A small rope hoist on a press needs a fixed or slowly turning axle for its drum, which is bored 22 mm and lies between 10 and 108 mm from the flat post that the hoist's frame is bolted to. The frame has a 22 mm bore at 0 to 10 mm from the post and an 18 mm bore at 108 to 121 mm, and the axle goes in from the post's side before the frame is mounted. Two rope legs pull the drum in opposite directions with 0.7 kN each at about 40 mm, and a gear presses with 1.6 kN at 96 mm, for a few greased turns at each setting; 200 are needed a year.

Strength is no problem. Even if all 3.0 kN acted one way, midway between the bearings, 110 mm apart, the moment would be 83 Nm and the stress 80 MPa on a 22 mm axle. C45 bar does that easily and wears well against the drum.

The two diameters do the holding. The axle is 21.94 mm for 107 mm and then 17.94 mm for 21 mm. Pushed in from the back, its shoulder stops at the far bar; once the frame is bolted on, the post closes the other end. With 1 mm of end play in all, it needs no clip, thread or pin.

The thin end reaches through the 13 mm bar and has a 1.5 mm chamfer to find the bore. Both diameters are turned in one setting against a centre, which keeps them in line, and the axle is parted off at 128 mm.

CAD program (OpenSCAD, mm):

```openscad
// Drum axle.

$fn = 96;

PLAY = 0.06;
AXLE_D = 22;
AXLE_END_D = 18;
AXLE_L = 128;
AXLE_STEP = 107;
CHAMFER = 1.5;

r = (AXLE_D - PLAY) / 2;
end_r = (AXLE_END_D - PLAY) / 2;

// shut in between its shoulder and the upright
rotate_extrude()
    polygon([
        [0, 0],
        [r, 0],
        [r, AXLE_STEP],
        [end_r, AXLE_STEP],
        [end_r, AXLE_L - CHAMFER],
        [end_r - CHAMFER, AXLE_L],
        [0, AXLE_L]
    ]);
```
